A cooking machine takes its ingredients through an opening in its flat stainless deck. A low kerb round the opening keeps wash water and scraps on the deck from running in. Design the kerb's side member; 600 a year are needed.

- Opening: 230 mm wide and 295 mm front to back. Datum: its front edge and the side edge next to this part.
- Two cross members, 8 mm high, lie 8 mm in front of the opening and 8 mm behind it, measured to their centre lines. Each ends 2 mm outside the side edge and must meet this part there.
- On one side of the machine, an 8 mm post stands with its near face 13 mm outside the side edge.
- The deck is free for 150 mm in front of the opening.
- Loads: wiping and knocks from containers. Food splashes; no crevices that hold scraps.

A kerb needs height, a smooth top and a line to weld along. Round bar gives all three without a fold or a sharp edge, so I saw it from 8 mm stainless 304, level with the cross members. But it touches the deck only along a line, and the wedge left on each side would hold scraps. It must therefore be welded to the deck over its whole length on both sides, with the corners at the cross members filled too; stitch welds would leave crevices and let water through underneath.

The bar lies from 2 to 10 mm outside the opening. Its inner side meets the ends of the cross members, and 3 mm remain to the post. One straight piece fits either side.

It is 346 mm long. At the rear it ends 16 mm behind the opening, 4 mm past the rear cross member, which leaves room for the corner weld. At the front it runs on to 35 mm ahead of the opening. Square saw cuts suffice once their burrs are off.

The model, in build123d:

```python
"""Rim rail, drawn along z, which points to the machine's rear.

z = 0 is its front end, 35 mm ahead of the opening's front edge; its axis lies 6 mm outside the side edge.
OPENING_Y and RIM_FRONT are measured from the machine's front.
"""

from build123d import *

OPENING_Y = (195, 490)
RIM_D = 8
RIM_FRONT = 160


def mid(pair):
    return (pair[0] + pair[1]) / 2


def span(pair):
    return pair[1] - pair[0]


def rod(d, z, at=(0, 0), mode=Mode.ADD):
    with Locations((*at, mid(z))):
        Cylinder(d / 2, abs(span(z)), mode=mode)


d = RIM_D
length = OPENING_Y[1] + 2 * RIM_D - RIM_FRONT
bore = 0

with BuildPart() as bar:
    rod(d, (0, length))
    if bore:
        rod(bore, (0, length), mode=Mode.SUBTRACT)

result = bar.part
```
